Between a robot's cross member and the ledge that carries its lid, a support is needed at each end, the same part front and rear; 600 a year. Heights count from the cross member's top, y from the robot's middle. The ledge's underside is 122 mm up; along its sides it is also screwed to the chassis's side walls, which hold it lengthways. M5 screws are available in the member at x = ±83, y = 157. M3 screws come down through the ledge at x = ±85, and the lid's hinge screws, M4, at x = ±36 and ±54, all at y = 185. The hinge axis is at y = 171, 136 mm up. Leads pass through up to 55 mm from the middle and 80 mm up. A side knock on the payload puts 150 N across each support, and a push on the open lid loads the hinges with 140 N forward and 240 N down.

Loads come from above, sideways and from the hinges, while the leads need a way through. That makes an arch of 3 mm 5052 sheet, laser-cut, with its feet folded one way and its top flange the other.

The opening is 144 mm wide and 87 high, with R20 corners. It leaves two legs 30 mm wide. Sideways, each takes 75 N × 87 mm / 450 mm³ = 15 MPa.

The upright web stands at y = 170 to 173, right under the hinge axis, so the hinges' downward force goes straight into it. Their forward pull, which the ledge passes on to the side walls, acts 15.7 mm above the flange's middle and bends the web: 140 × 15.7 = 2.2 N m. Even if the two legs took all of it, that is 24 MPa, against a yield of 193.

The flange carries pressed-in nuts for the ledge and hinge screws, since no spanner gets there later. At the front, the hinge holes stay empty.

CAD program (OpenSCAD, mm):

```openscad
// Bulkhead. An arch from the cross member up to the ledge: it takes the deck's side loads to the axles, and carries the hinges.

$fn = 96;
eps = 0.01;

TYRE_R = 125;
AXLE_Z = TYRE_R;
WHEELBASE = 286;
LID_TOP = 274;
LID_T = 6;
HINGE_X = 45;
HINGE_Y = 171;
HINGE_SCREW_X = 9;
HINGE_SCREW_Y = 14;
SHEET_T = 3;
BEND_R = 3;
LEDGE_TOP = LID_TOP - LID_T;
SADDLE_X = 99;
SADDLE_OVER = 15;
SADDLE_SCREW_X = 16;
SADDLE_SCREW_Y = 14;
MEMBER_T = 3;
MEMBER_TOP = AXLE_Z + SADDLE_OVER + MEMBER_T;
BULKHEAD_X = 102;
BULKHEAD_Y = 171.5;
BULKHEAD_FOOT_Y = 148;
BULKHEAD_FLANGE_Y = 194;
BULKHEAD_SCREW_X = 85;
BULKHEAD_H = LEDGE_TOP - SHEET_T - MEMBER_TOP;
ARCH_X = 72;
ARCH_H = 87;
ARCH_R = 20;
CLEAR_5 = 5.5;   // clearance hole
CLINCH_3 = 4.2;  // shanks
CLINCH_4 = 5.4;
SIDES = [-1, 1];
HINGE_XS = [for (a = SIDES, b = SIDES) a * HINGE_X + b * HINGE_SCREW_X];
BODY_HINGE_SCREWS = [for (x = HINGE_XS) [x, HINGE_Y + HINGE_SCREW_Y]];
BULKHEAD_SCREWS = [for (sx = SIDES) [sx * BULKHEAD_SCREW_X, HINGE_Y + HINGE_SCREW_Y]];
BULKHEAD_FOOT_HOLE = [SADDLE_X - SADDLE_SCREW_X, WHEELBASE / 2 + SADDLE_SCREW_Y];
BULKHEAD_FOOT_HOLES = [for (s = SIDES) [s * BULKHEAD_FOOT_HOLE[0], BULKHEAD_FOOT_HOLE[1]]];

function arc(c, r, from, to, steps = 24) =
    [for (i = [0 : steps]) let (a = from + (to - from) * i / steps) c + r * [cos(a), sin(a)]];

// The section of the sheet: foot, web and flange, with a bend between each two.
module section() {
    mid = SHEET_T / 2;
    outer_r = BEND_R + SHEET_T;
    foot_bend = [BULKHEAD_Y - mid - BEND_R, outer_r];
    flange_bend = [BULKHEAD_Y + mid + BEND_R, BULKHEAD_H - outer_r];
    polygon(concat(
        [[BULKHEAD_FOOT_Y, 0]],
        arc(foot_bend, outer_r, -90, 0),
        arc(flange_bend, BEND_R, 180, 90),
        [[BULKHEAD_FLANGE_Y, BULKHEAD_H - SHEET_T], [BULKHEAD_FLANGE_Y, BULKHEAD_H]],
        arc(flange_bend, outer_r, 90, 180),
        arc(foot_bend, BEND_R, 0, -90),
        [[BULKHEAD_FOOT_Y, SHEET_T]]
    ));
}

module arch() {
    translate([0, BULKHEAD_FLANGE_Y, 0])
        rotate([90, 0, 0])
            linear_extrude(BULKHEAD_FLANGE_Y)
                offset(r = ARCH_R)
                    square([2 * (ARCH_X - ARCH_R), 2 * (ARCH_H - ARCH_R)], center = true);
}

module holes(points, d) {
    for (p = points)
        translate([p[0], p[1], -eps])
            cylinder(d = d, h = BULKHEAD_H + 2 * eps);
}

module bulkhead() {
    difference() {
        rotate([90, 0, 90])
            linear_extrude(2 * BULKHEAD_X, center = true)
                section();
        arch();
        holes(BULKHEAD_FOOT_HOLES, CLEAR_5);
        holes(BULKHEAD_SCREWS, CLINCH_3);
        holes(BODY_HINGE_SCREWS, CLINCH_4);
    }
}

bulkhead();
```
